Three identical reduction gears follow one another in each foot of a toy robot, so one design serves six places: 1,200,000 a year. Each turns freely on a fixed 2 mm steel shaft.

Let z = 0 be the gear's flat end. Fixed thrust faces, 4.2 mm in diameter, stand at z -0.1 and z 5.2. The driving pinion meshes between z 0 and 2.4. It has 16 teeth at 12 mm centre distance in the first place, and 10 teeth at 10.5 mm in the others. The gear in turn drives a 32-tooth wheel 10.5 mm away, which lies from z 2.7 to 5.1. Each step after the first must reduce 3.2 to 1. Teeth are module 0.5, 20 degrees; pinions are shifted +0.3 and wheels -0.3.

Round its larger teeth the housing leaves 17.3 mm. When the robot's wheel is held fast, the last gear passes on 14 N at its small teeth; normal running stays below 2 N. Greased, indoors.

The steps fix the teeth: 32 on the driven side and 10 on the driving side. I mould both as one acetal piece, so no joint between them has to carry torque, and acetal runs well on a greased steel shaft.

The wheel is 2.4 mm wide. The small teeth stand 2.7 mm above it, which puts the next wheel 0.3 mm clear of this one. Overall length is 5.1 mm, with 0.1 mm of play at each thrust face.

Ten teeth are few. The +0.3 shift thickens their roots and leaves 0.95 mm between root and bore. At 14 N on a 2.4 mm face, with a form factor near 0.3, root stress is about 39 MPa. That occurs only with the wheel held; running gives about a seventh of it.

The bore is 2.15 mm. A ring sunk 0.7 mm into the flat end takes the moulding gate, so its stub can't rub on the housing.

CAD program (build123d, mm):

```python
"""Compound gear."""

import math
from build123d import *

def both(*points):
    """A whole outline from its right half."""
    return [*points, *((-x, y) for x, y in reversed(points) if x)]


LEAD = 0.3  # the chamfer on the bore's mouth
AXLE_D = 2
RUN = 0.15
MODULE, SHIFT, BACKLASH = 0.5, 0.3, 0.06
WHEEL_TEETH = 32
PINION_TEETH = 10
GEAR_W = 2.4
GEAR_STEP = 2.7
GATE_R, GATE_WELL = 4.3, (3, 0.7)  # the gate lies in a sunk ring: its middle radius, then its width and depth


def post(x, y, d, z0, z1, draft=0.0):
    """A round post of diameter d at z0, narrower by its draft at z1."""
    plane = Plane((x, y, z0), x_dir=(0.6, 0.8, 0), z_dir=(0, 0, z1 - z0))
    if draft:
        return Solid.make_cone(d / 2, d / 2 - abs(z1 - z0) * math.tan(math.radians(draft)), abs(z1 - z0), plane)
    return Solid.make_cylinder(d / 2, abs(z1 - z0), plane)


def bore(x, y, d, z0, z1, draft=0.0):
    """A hole from its chamfered mouth at z0 to z1, where its diameter is d."""
    way, mouth = math.copysign(1, z1 - z0), d + 2 * abs(z1 - z0) * math.tan(math.radians(draft))
    return post(x, y, d, z1, z0, -draft) + post(x, y, mouth + 2 * LEAD + 0.2, z0 - way * 0.1, z0 + way * (LEAD + 0.1), 45)


def gate_well(deep=GATE_WELL[1]):
    """A sunk ring that gives room to the vestige of a gear's gate."""
    wide = GATE_WELL[0]
    return revolved(*((GATE_R + x, z) for x, z in both((wide / 2, 0), (wide / 2 - deep / 2, deep))))


def teeth_face(count, shift):
    """Involute teeth of 20 degrees, with one on +x."""
    pressure, pitch = math.radians(20), MODULE * count / 2
    base, root, tip = pitch * math.cos(pressure), pitch - (1.25 - shift) * MODULE, pitch + (1 + shift) * MODULE
    involute = lambda a: math.tan(a) - a
    half_angle = lambda r: (MODULE * (math.pi / 2 + 2 * shift * math.tan(pressure))
                            - BACKLASH) / (2 * pitch) + involute(pressure) - involute(math.acos(min(base / r, 1)))
    low = max(base, root)
    at = lambda r, way, tooth: Vector(r, 0).rotate(Axis.Z, math.degrees(2 * math.pi * tooth / count + way * half_angle(r)))
    edges = []
    for k in range(count):
        for way in (1, -1):
            edges.append(Edge.make_three_point_arc(*(at(r, way, k) for r in (low, 0.6 * low + 0.4 * tip, tip))))
            if low > root:
                edges.append(Edge.make_line(at(root, way, k), at(low, way, k)))
        edges += [Edge.make_line(at(tip, 1, k), at(tip, -1, k)), Edge.make_line(at(root, 1, k), at(root, -1, k + 1))]
    with BuildSketch() as teeth:
        make_face(edges)
    return teeth.sketch


def revolved(*profile):
    """A body about z, from its profile (radius, z)."""
    with BuildPart() as part:
        with BuildSketch(Plane.XZ):
            with BuildLine():
                Polyline(*profile, close=True)
            make_face()
        revolve(axis=Axis.Z)
    return part.part


with BuildPart() as gear:
    extrude(teeth_face(WHEEL_TEETH, -SHIFT), GEAR_W, dir=(0, 0, 1))
    extrude(teeth_face(PINION_TEETH, SHIFT), GEAR_W + GEAR_STEP, dir=(0, 0, 1))
    add([bore(0, 0, AXLE_D + RUN, 0, GEAR_W + GEAR_STEP), gate_well()], mode=Mode.SUBTRACT)

result = gear.part
```
